The right half of the cart's base needs a lid that keeps splashed liquid off the electronics below. We make 50 carts a year.

Heights are from the seam on top of the covers, widths from the cart's midplane. The lid runs 548 mm from front cover to rear cover, and from the tower's side at 70 mm to a side plate at 317.5 mm. A soft skirt on the tower hangs down to 37.7 mm, about 78 mm out, and needs something to press on. A powered stage comes down to 18 mm, between 122 and 293.5 mm out, and its outer edge rises from there to 27.5 mm at 301.5 mm. Above that its side curves on out, with a 16 mm radius, to 308.5 mm at a height of 41.5 mm. At the rear a steel wing with an M4 thread lies at 9.5 mm, 120 mm out and 13.5 mm from the end. In front a catch will hold a hook that is bonded underneath. The front cover has a tongue up to 70.5 mm out, with a 20 mm radius at its foot. The rear cover has ten open air slots, which begin 48 mm below the seam, from 111 to 223 mm out.

Liquid should find no seam above the electronics, so floor, rims and skirt are one piece. ABS thermoforming gives that at 50 a year without an expensive mould.

The section is a gutter. Its floor lies 12 mm above the seam, which is the steel wing's 9.5 mm plus the 2.5 mm wall, and leaves 6 mm under the stage. Beside the tower it rises to a ridge at 39 mm. The skirt meets the ridge's rounded edge and presses on it by about 1.1 mm. Formed ABS strays by some 0.5 mm, so a ridge at 38 mm, which leaves a press of only 0.1 mm, would miss the skirt on many lids. On the outside a slanted wall follows the stage's edge up to a rim at 31 mm. It passes 2.6 mm from the stage. With the wall 2 mm further in, only 1.2 mm would be left, which the forming and a slight sag of the stage can use up.

The gutter is open at the front, where liquid runs off over the cover. At the rear it would run over the air slots and into the base. So a dam shuts that end: an ABS strip 3 mm wide and 6 mm high, bonded to the floor from the ridge outward, 5 mm inside the rear edge. The lid's outer rear corner has a 56 mm radius and cuts the slanted wall off before the end, so the strip is bent to follow the corner until it runs into that wall. The dam stays within 24 mm of the rear edge, and the stage ends 39 mm before that edge, so the stage can't come down on it. Liquid leaves the floor at the front only. The floor has no fall along its length, so the last of it must be wiped out. The skirt has 1.1° of draft and is trimmed at the seam, and its inner front corner is routed round the tongue. One M4 screw holds the rear; its hole goes through the floor. Liquid that stands on the floor would seep through it, so a rubber-faced sealing washer goes under the screw's head. It is at most 10 mm wide, which keeps it 0.5 mm from the dam.

The part in CadQuery (millimetres):

```python
"""Right trough. Z counts from the ground, so the seam on top of the covers is at DECK_Z; X runs to the rear, Y outward from the midplane."""

import cadquery as cq

BAND_X = 362.5
BAND_R = 60
BAND_T = 4
CHASSIS_X = BAND_X - BAND_T
DECK_Z, TONGUE_Z, TONGUE_R = 541, 581, 20
COVER_DRAFT = 1.1
RISER_X = -190
RISER_R = 75
TROUGH_Y = 317.3
TROUGH_FLOOR = 553
TROUGH_LIP = 572
TROUGH_DAM = (5, 3, 6)  # a strip bonded to the floor: its distance from the rear edge, width and height
PANEL_T = 2.5
TOWER_Y = 70
POST_X = 345

TROUGH_BOLT = (POST_X, 120)


def sketch(*corners):
    """An outline through (u, v) or (u, v, radius) corners."""
    points = [c[:2] for c in corners]
    drawn = cq.Sketch().polygon(points + points[:1])
    for corner in corners:
        if len(corner) > 2:
            nearest = cq.selectors.NearestToPointSelector(corner[:2])
            drawn = drawn.reset().vertices(nearest).fillet(corner[2])
    return drawn.reset()


def trough_skin(wall):
    """The lid of the base under one stage."""
    inner, lip = TOWER_Y + 1, TROUGH_LIP - wall
    plan = sketch(
        (RISER_X + wall, 50),
        (CHASSIS_X - wall, 50),
        (CHASSIS_X - wall, TROUGH_Y - wall, BAND_R - BAND_T - wall),
        (RISER_X + wall, TROUGH_Y - wall, RISER_R - wall),
    )
    section = sketch(
        (40, 520),
        (330, 520),
        (330, lip),
        (308 + 0.47 * wall, lip, 5 - wall),
        (292 + 0.47 * wall, TROUGH_FLOOR - wall, 12 + wall),
        (inner + 18 - 0.7 * wall, TROUGH_FLOOR - wall, 8 + wall),
        (inner + 8 - 0.7 * wall, TONGUE_Z - 1 - wall, 5 - wall),
        (40, TONGUE_Z - 1 - wall),
    )
    profile = cq.Workplane("YZ", origin=(-250, 0, 0)).placeSketch(section).extrude(650)
    return (
        cq.Workplane("XY", origin=(0, 0, DECK_Z))
        .placeSketch(plan)
        .extrude(45, taper=COVER_DRAFT)
        .intersect(profile)
        # the top edges of the skirt
        .faces()
        .filter(lambda f: abs(f.normalAt().z) < 0.03 and f.Center().y > 55)
        .edges()
        .filter(lambda e: min(v.Z for v in e.Vertices()) > DECK_Z + 1)
        .fillet(4 - wall)
    )


def trough_scrap():
    y = TOWER_Y + 1
    outline = sketch(
        (y, TONGUE_Z),
        (y, DECK_Z + 0.5, TONGUE_R - 0.5),
        (y + TONGUE_R + 4, DECK_Z + 0.5),
        (y + TONGUE_R + 4, DECK_Z - 12),
        (y - 14, DECK_Z - 12),
        (y - 14, TONGUE_Z),
    )
    return cq.Workplane("YZ", origin=(RISER_X - 5, 0, 0)).placeSketch(outline).extrude(13)


def trough_dam():
    """Shuts the gutter's rear end, from the ridge round the corner into the slanted wall."""
    inset, wide, height = TROUGH_DAM
    rear, edge, radius = CHASSIS_X - inset, TROUGH_Y - inset, BAND_R - BAND_T - inset
    start, end = TOWER_Y + 10, CHASSIS_X - BAND_R  # both lie under the lid's surface, where the strip is cut away
    outline = sketch(
        (rear - wide, start),
        (rear - wide, edge - wide, radius - wide),
        (end, edge - wide),
        (end, edge),
        (rear, edge, radius),
        (rear, start),
    )
    return cq.Workplane("XY", origin=(0, 0, TROUGH_FLOOR - 1)).placeSketch(outline).extrude(height + 1)


def make_right_trough():
    outside, inside = trough_skin(0), trough_skin(PANEL_T)
    bounds = cq.Workplane("XY", origin=(-250, TOWER_Y + 1, DECK_Z)).box(
        650, 340 - (TOWER_Y + 1), 600 - DECK_Z, centered=False
    )
    return (
        outside.union(trough_dam())
        .cut(inside)
        .intersect(bounds)
        .cut(trough_scrap())
        .copyWorkplane(cq.Workplane("XY", origin=(0, 0, TROUGH_FLOOR)))
        .pushPoints([TROUGH_BOLT])
        .hole(4.5, PANEL_T)  # sealed by the washer under the screw's head
    )


result = make_right_trough()
```
